Inside the left steel side of a server's drive tray goes a contact that earths the drive to the bay wall and takes up side play. In mm, x runs forward from the drive's connector end and z up from the tray's underside.
1. The side is 1 thick, flat from z 1.8 to 18.4 and x 3 to 150; the drive is 0.47 away.
2. Holes 6.5 long and 5.2 high start at x 4, 70.4 and 136.8, z 9.45. Ahead of each, a ledge lies 0.33 below the outer face. The contact enters 1.5 behind home.
3. Pegs 1.2 across stand at x 43.5 and 114.3, z 3.4.
4. Openings run from x 45.7 to 60.8 and 91.2 to 106.3, 5.4 high, but 3.4 high behind x 49.7 and 95.2, all centred at z 9.45.
5. The bay wall is 1.5 beyond the side.
6. Drive screws (6-32) pass at x 28.5 and 130.1, z 7.35.
7. Yearly need: 200,000.

A contact that flexes in so little room has to be thin and hard: 301 spring steel, 0.25 mm thick, cut and formed in a progressive die.

Two bows rise through the openings and stand 2.35 mm outside the steel, so the wall presses them in by 0.85 mm. Each then pushes with about 2.3 N, at some 740 MPa in its root. Their roots point into the bay, so the wall meets a slope. The necks are 2.8 mm wide to pass the narrow part of the openings.

Three round-nosed hooks step out by 1 mm and lie on the ledges. The pegs sit in the ends of the slits beside two tongues and lock the strip lengthwise.

The tongues are 6.3 mm wide and free on three sides. The drive's screws pass through their 4.2 mm holes and pinch them against the drive, across whatever play is left.

The model, in CadQuery:

```python
"""Near strip. Its two bows pass through the rail and press on the bay's wall."""

from math import copysign, cos, radians, sin
import cadquery as cq

SIDES = (-1, 1)
SHEET, BEND_R, CORNER_R = 1.0, 0.8, 0.5
BEND_H = SHEET + BEND_R
HEIGHT = 27.4
SIDE_HOLES = [(x, SHEET + 6.35) for x in (28.5, 28.5 + 101.6)]  # 3.5-inch drive, SFF-8301, 6-32 UNC
STRIP, STRIP_R = 0.25, 1.0
STRIP_X, STRIP_Z = (3, 149.6), (BEND_H + 0.1, 17)
MID_Z = sum(STRIP_Z) / 2
HOOK_X = [7.2 + 66.4 * i for i in range(3)]
HOOK_W = 4.6
HOOK_L = 4.8
HOOK_WINDOW = 7.6
HOOK_RUN = [(48, STRIP_R, 0.33), (-48, STRIP_R, 2.9)]
TONGUES = [(44.3, 25.1), (113.5, 133.5)]  # root, tip
TONGUE_W, TONGUE_SLIT, TONGUE_HOLE = 6.3, 1.7, 4.2
BOW_X, BOW_W, NECK_W, NECK_L, BOW_SLIT = (46.8, 92.3), 4.8, 2.8, 4.7, 0.4
BOW_RUN = [(14, STRIP_R, 4.8), (34, STRIP_R, 0.3), (-96, 4.7, 0.7)]
PIP_AT, PIP, PIP_H = 2.6, (1.6, 1, 0.3), 0.2  # emboss on a bow's neck


def rounded(u0, u1, v0, v1, r0=0, r1=None):
    """Corners of a rectangle, with radius r0 at u0 and r1 at u1."""
    r1 = r0 if r1 is None else r1
    return [(u0, v0, r0), (u1, v0, r1), (u1, v1, r1), (u0, v1, r0)]


def mirrored(half, middle):
    """Corners (u, v, radius) of one half, completed about v = middle."""
    return [(u, middle - v, r) for u, v, r in half] + [(u, middle + v, r) for u, v, r in half[::-1]]


def upright(corners, height=HEIGHT):
    """A prism over an outline in plan, from corners (u, v, radius)."""
    prism = cq.Workplane("XY").polyline([(u, v) for u, v, _ in corners]).close().extrude(height)
    for u, v, radius in corners:
        if radius:
            corner = cq.selectors.NearestToPointSelector((u, v, height / 2))
            prism = prism.edges("|Z").edges(corner).fillet(radius)
    return prism


def normal(way):
    """The direction square to a heading in degrees, on its left."""
    return cq.Vector(-sin(radians(way)), cos(radians(way)))


def finger(run, thickness, width):
    """A finger that leaves a sheet at the origin along x, and bends toward z."""
    at, way = cq.Vector(0, thickness / 2), 0
    stations = [(at, way)]  # on the centre line: middle and end of each arc, end of each straight
    for angle, radius, straight in run:
        bend = copysign(radius + thickness / 2, angle)
        centre = at + normal(way) * bend
        middle, way = way + angle / 2, way + angle
        end = centre - normal(way) * bend
        at = end + cq.Vector(cos(radians(way)), sin(radians(way))) * straight
        stations += [(centre - normal(middle) * bend, middle), (end, way), (at, way)]
    low = [p - normal(w) * (thickness / 2) for p, w in stations]
    high = [p + normal(w) * (thickness / 2) for p, w in stations]

    profile = cq.Workplane("XZ").moveTo(low[0].x, low[0].y)
    for i in range(0, len(low) - 1, 3):
        profile = profile.threePointArc(low[i + 1], low[i + 2]).lineTo(low[i + 3].x, low[i + 3].y)
    profile = profile.lineTo(high[-1].x, high[-1].y)
    for i in reversed(range(0, len(high) - 1, 3)):
        profile = profile.lineTo(high[i + 2].x, high[i + 2].y).threePointArc(high[i + 1], high[i])
    return profile.close().extrude(width / 2, both=True)


def developed(run, thickness):
    """Flat length of a finger."""
    return sum(radians(abs(angle)) * (radius + thickness / 2) + straight for angle, radius, straight in run)


def embossed(sheet, places, top, h, thickness):
    """The sheet with an emboss at each place on its underside; top is the length, width and corner radius."""
    length, width, radius = top
    base = cq.Sketch().rect(length + 2 * h, width + 2 * h).vertices().fillet(radius + h)
    crown = cq.Sketch().rect(length, width).vertices().fillet(radius)
    form = cq.Workplane("XY").placeSketch(base, crown.moved(cq.Location((0, 0, h)))).loft(ruled=True).val()
    for place in places:
        sheet = sheet.union(cq.Workplane(obj=form.moved(place * cq.Location((0, 0, thickness)))))
    for place in places:
        sheet = sheet.cut(cq.Workplane(obj=form.moved(place)))
    return sheet


def keyhole(rear, x, length, play, rear_r, slide=0):
    """The opening round a bow whose root is at x, and which goes in further back by the slide."""
    neck, wide, rear, step = NECK_W / 2 + play, BOW_W / 2 + play, rear - slide / 2, x + NECK_L - play - slide
    return mirrored([(rear, neck, rear_r), (step, neck, 0.2), (step, wide, 0.3), (x + length, wide, 0.3)], MID_Z)


def tongue_slit(root, tip):
    inner, outer = TONGUE_W / 2, TONGUE_W / 2 + TONGUE_SLIT
    end = tip + (TONGUE_SLIT if tip > root else -TONGUE_SLIT)
    return mirrored([(end, outer, 3), (root, outer, 0.8), (root, inner, 0.8), (tip, inner, inner - 0.1)], SIDE_HOLES[0][1])


def hook_window(x):
    return rounded(x, x + HOOK_WINDOW, MID_Z - HOOK_WINDOW / 2, MID_Z + HOOK_WINDOW / 2, 0.3, 2.4)


def bow_window(x):
    return keyhole(x, x, developed(BOW_RUN, STRIP) + BOW_SLIT, BOW_SLIT, 0)


def side_strip():
    """The strip without its bows. It lies flat, with the brief's z along y and its hooks toward z, out of the tray."""
    hook = finger(HOOK_RUN, STRIP, HOOK_W).intersect(
        upright(rounded(0, HOOK_L, -HOOK_W / 2, HOOK_W / 2, 0, HOOK_W / 2 - 0.1))
    )
    strip = upright(rounded(*STRIP_X, *STRIP_Z, CORNER_R), STRIP)
    for ends in TONGUES:
        strip = strip.cut(upright(tongue_slit(*ends), STRIP))
    for x in HOOK_X:
        strip = strip.cut(upright(hook_window(x), STRIP))
    strip = strip.cut(cq.Workplane("XY").pushPoints(SIDE_HOLES).circle(TONGUE_HOLE / 2).extrude(STRIP))
    for x in HOOK_X:
        strip = strip.union(hook.translate((x, MID_Z, 0)))
    return strip


bow = finger(BOW_RUN, STRIP, BOW_W)
for side in SIDES:
    bow = bow.cut(upright(rounded(0, NECK_L, side * NECK_W / 2, side * BOW_W)))
neck = (
    cq.Location((0, 0, STRIP_R + STRIP))
    * cq.Location((0, 0, 0), (0, 1, 0), -BOW_RUN[0][0])
    * cq.Location((PIP_AT, 0, -STRIP_R - STRIP))
)
bow = embossed(bow, [neck], PIP, PIP_H, STRIP)

strip = side_strip()
for x in BOW_X:
    strip = strip.cut(upright(bow_window(x))).union(bow.translate((x, MID_Z, 0)))

result = strip
```
